- Turns a small gearmotor's rotation into the pull on a robot finger's tendon.
- Datum: the end at the motor, with distances along the axis.
- 0 to 2.8 mm: coupling hub, 3 mm bore, one set screw.
- 3.1 to 6.1 mm: ball bearing, 3 mm bore.
- 20.9 to 24.4 mm: thrust bearing, 3 mm bore, which takes the pull, directed away from the motor.
- 24.6 to 26.6 mm: ball bearing, 3 mm bore.
- A nut 4 mm long travels 9.4 mm between the first bearing and the thrust bearing. It will be tapped to suit.
- The motor gives 47 N mm at its limit and 650 rpm unloaded. The tendon needs 80 N, and a full stroke in under 2 s.
- With the power off, the tendon's pull must not turn it back.
- Forty a year, greased, not sealed.

Pull, speed and holding all depend on the thread. M4 x 0.7 has a lead angle of 3.6°, shallow enough to lock by friction. At an assumed 21% efficiency, guide friction included, 47 N mm gives 2π x 47 x 0.21 / 0.7 = 89 N. The stroke takes 13.5 turns, or 1.2 s at 650 rpm.

The thread is 14.6 mm long, against the 13.4 mm that nut and travel occupy. It ends square at 20.9 mm, and the step down to the journal pushes on the thrust bearing.

Both journals are 2.99 mm. They slide in the ball bearings, so these carry side load only and the thrust bearing gets all the pull. A flat 2.8 mm long, milled 1 mm from the axis, takes the coupling's set screw.

I turn it from free-cutting steel, which threads cleanly. A centre hole in the motor end lets the tailstock support the slim bar. Blackening and grease give some protection in an open drive.

The model, in CadQuery:

```python
"""Lead screw."""

import math
import cadquery as cq

LEAD_IN = 0.3
SHAFT_FLAT = 1
COUPLING_HUB = 2.8
SCREW_D = 4
SCREW_TAIL = 6.3
THREAD_L = 14.6
SCREW_NOSE = 6
CENTRE_D = 1.4
JOURNAL_D = 2.99  # +0/-0.006: the journals slide in their ball bearings, whose bores are 2.992 to 3
SCREW_L = SCREW_TAIL + THREAD_L + SCREW_NOSE


def block(x, y, z):
    """A box between three pairs of bounds."""
    return (
        cq.Workplane("XY")
        .box(x[1] - x[0], y[1] - y[0], z[1] - z[0], centered=False)
        .translate((x[0], y[0], z[0]))
    )


def turned(points):
    """The half section through (radius, z) points, revolved about z."""
    return cq.Workplane("XZ").polyline(points).close().revolve(360, (0, 0, 0), (0, 1, 0))


r, thread_end = JOURNAL_D / 2, SCREW_TAIL + THREAD_L
screw = turned([
    (0, 0),
    (r - LEAD_IN, 0),
    (r, LEAD_IN),
    (r, SCREW_TAIL),
    (SCREW_D / 2, SCREW_TAIL + 0.5),
    (SCREW_D / 2, thread_end),
    (r, thread_end),
    (r, SCREW_L - LEAD_IN),
    (r - LEAD_IN, SCREW_L),
    (0, SCREW_L),
])
screw = screw.cut(block((-2, 2), (SHAFT_FLAT, 2), (0, COUPLING_HUB)))
screw = screw.cut(turned([(0, 0), (CENTRE_D / 2, 0), (0, CENTRE_D / 2 * math.sqrt(3))]))  # centre hole

result = screw
```
